Fixed side wall of a telescopic arm; one stands on each side of the fork, 600 a year. Origin: turning axis, top of the fork plate it stands on. All in mm (x, z).

- Rail: 630 long, sixteen M3 at 40 pitch from x = -285, z = 178.
- Drive shaft bearing, 24 outside: (-279, 34). Chain idler, M8 bolt: (292.5, 34), adjustable.
- Chain guide, M4: x = -200, 0, 200, z = 34.
- Rubber stops, M6: (-246, 101) and (262, 101).
- Home switch, two M3 near (-250, 126).
- Belt ends: x = 261 fixed, x = 231 adjustable by 6, z = 244.
- Covers: on top at z = 264, and in front at x = 330.

The extended arm puts about 19 N m on the rail and the chain pulls up to 370 N if the other arm runs free. The outer skin is 10 away.

Rail, shaft, chain and belt must keep their places relative to each other, so one plate carries them all. It is 633 × 264 × 8 mm, laser-cut from 6061, with the accurate holes drilled in a jig, and anodised.

Every hole in the faces goes right through, and the edge threads lie at mid-thickness. The same plate therefore serves both sides of the fork.

Eight millimetres lets M4 screws into the edges with 2 mm of metal beside each thread: six below for the fork plate, four on top and two in front for covers.

The bearing seat is 23.99 mm, a light press. A drill does not hold that and the anodic coat would tighten it, so the seat is bored to K7 (23.985 to 24.006) after anodising. The chain idler's hole is a slot with 7 mm of travel. Slots at the second belt end give the 6 mm needed to tension the belt.

The rail load is small for a plate this deep. Two windows of 190 × 40 above the rail take out about 0.33 kg.

The model, in CadQuery:

```python
"""Outer section, drawn flat: x is the brief's x, y is the brief's z plus 324, and the thickness runs along z."""

import cadquery as cq

BACK = (-1, 0, 0)
PITCH = {3: 0.5, 4: 0.7, 5: 0.8, 6: 1, 8: 1.25, 10: 1.5, 12: 1.75}
CORE = {3: 2.5, 4: 3.3, 5: 4.2, 6: 5, 8: 6.8, 10: 8.5, 12: 10.2}
FREE = {3: 3.4, 4: 4.5, 5: 5.5, 6: 6.6, 8: 9, 10: 11, 12: 13.5}
TABLE_Z = 272
TABLE_T = 12
TABLE_TOP = TABLE_Z + TABLE_T
SEAT_DEPTH = 2
BEARING_Z = TABLE_TOP - SEAT_DEPTH
BEARING_H = 28
HUB_T = 6
BUFFER_D = 18
FORK_Z = BEARING_Z + BEARING_H + HUB_T
FORK_T = 8
FORK_TOP = 590
SKIN_T = 2
BAY_Z = FORK_Z + FORK_T
STAGE_T = 8
BAY_SCREW_Z = (340, 428)
GUARD_SCREW_X = (-220, 40, 300)
ARM_BACK, ARM_FRONT = -300, 330
STROKE = 450  # of each stage
OUTER_RAIL_Z = 502
ARM_RAIL_HOLES = [ARM_BACK + 15 + 40 * k for k in range(16)]
OUTER_SCREW_X = [-250 + 110 * k for k in range(6)]
RIM_SCREW_X = -280
REACH_X = -279
REACH_Z = BAY_Z + 34
REACH_SEAT = 23.99
CHAIN_PITCH = 9.525
CHAIN_SPAN = 60
SPROCKET_X = REACH_X + CHAIN_SPAN * CHAIN_PITCH
DOG_X = REACH_X + 6.5 * CHAIN_PITCH
DOG_W = 40
GUIDE_SCREW_X = (-200, 0, 200)
REACH_BUFFERS = [(DOG_X - (DOG_W + BUFFER_D) / 2, 425), (DOG_X + (DOG_W + BUFFER_D) / 2 + STROKE, 425)]
DOUBLER_X = (-285, 309)
DOUBLER_Z = 568
OUTER_CLAMP_X = DOUBLER_X[1] - 48
CLAMP_SCREW_Z = 8
TENSION_X, TENSION_SCREWS, TENSION_TRAVEL = OUTER_CLAMP_X - 30, (-34, -20), 6
SENSOR_SCREWS = (-7, 1)
SENSOR_FACE = 10
REACH_HOME_LAP = 1.5
REACH_HOME = (DOG_X - DOG_W / 2 + REACH_HOME_LAP - SENSOR_FACE, 450)


def drill(body, d, depth, points, along):
    for p in points:
        body = body.cut(cq.Workplane(obj=cq.Solid.makeCylinder(d / 2, depth, cq.Vector(*p), cq.Vector(*along))))
    return body


def tap(body, m, depth, points, along):
    """Blind tapped holes; the core hole runs three pitches further."""
    body = drill(body, m, depth, points, along)
    return drill(body, CORE[m], depth + 3 * PITCH[m], points, along)


def clamp_screws(x):
    return [(x, DOUBLER_Z + j * CLAMP_SCREW_Z) for j in (-1, 1)]


top = FORK_TOP - SKIN_T
windows = (
    cq.Workplane("XY")
    .pushPoints([(x + 95, 542) for x in (-230, -20)])
    .rect(190, 40)
    .extrude(STAGE_T)
    .edges("|Z")
    .fillet(12)
)
tension_slot = TENSION_TRAVEL + TENSION_SCREWS[1] - TENSION_SCREWS[0]

plate = (
    cq.Workplane("XY")
    .center((ARM_BACK - 3 + ARM_FRONT) / 2, (BAY_Z + top) / 2)
    .rect(ARM_FRONT - ARM_BACK + 3, top - BAY_Z)
    .extrude(STAGE_T)
    .edges("|Z")
    .fillet(3)
    .cut(windows)
)
plate = (
    plate.faces(">Z")
    .workplane(origin=(0, 0, STAGE_T))
    .pushPoints(clamp_screws(TENSION_X))
    .slot2D(TENSION_TRAVEL + FREE[6], FREE[6])
    .cutThruAll()
    .pushPoints([(TENSION_X + sum(TENSION_SCREWS) / 2, DOUBLER_Z)])
    .slot2D(tension_slot + FREE[5] + 0.4, FREE[5] + 0.4)
    .cutThruAll()
    .pushPoints([(REACH_X, REACH_Z)])
    .hole(REACH_SEAT)
    .pushPoints([(SPROCKET_X + 1.5, REACH_Z)])  # to tension the chain
    .slot2D(7 + 8.3, 8.3)
    .cutThruAll()
    .pushPoints(REACH_BUFFERS)
    .hole(6)
    .pushPoints([(x, REACH_Z) for x in GUIDE_SCREW_X])
    .hole(4)
    .pushPoints([(x, OUTER_RAIL_Z) for x in ARM_RAIL_HOLES] + [(REACH_HOME[0] + v, REACH_HOME[1]) for v in SENSOR_SCREWS])
    .hole(3)
    .pushPoints(clamp_screws(OUTER_CLAMP_X))
    .hole(FREE[3])
)
plate = tap(plate, 4, 10, [(x, BAY_Z, STAGE_T / 2) for x in OUTER_SCREW_X], (0, 1, 0))
plate = tap(plate, 4, 10, [(x, top, STAGE_T / 2) for x in (RIM_SCREW_X, *GUARD_SCREW_X)], (0, -1, 0))
plate = tap(plate, 4, 10, [(ARM_FRONT, z, STAGE_T / 2) for z in BAY_SCREW_Z], BACK)

result = plate
```
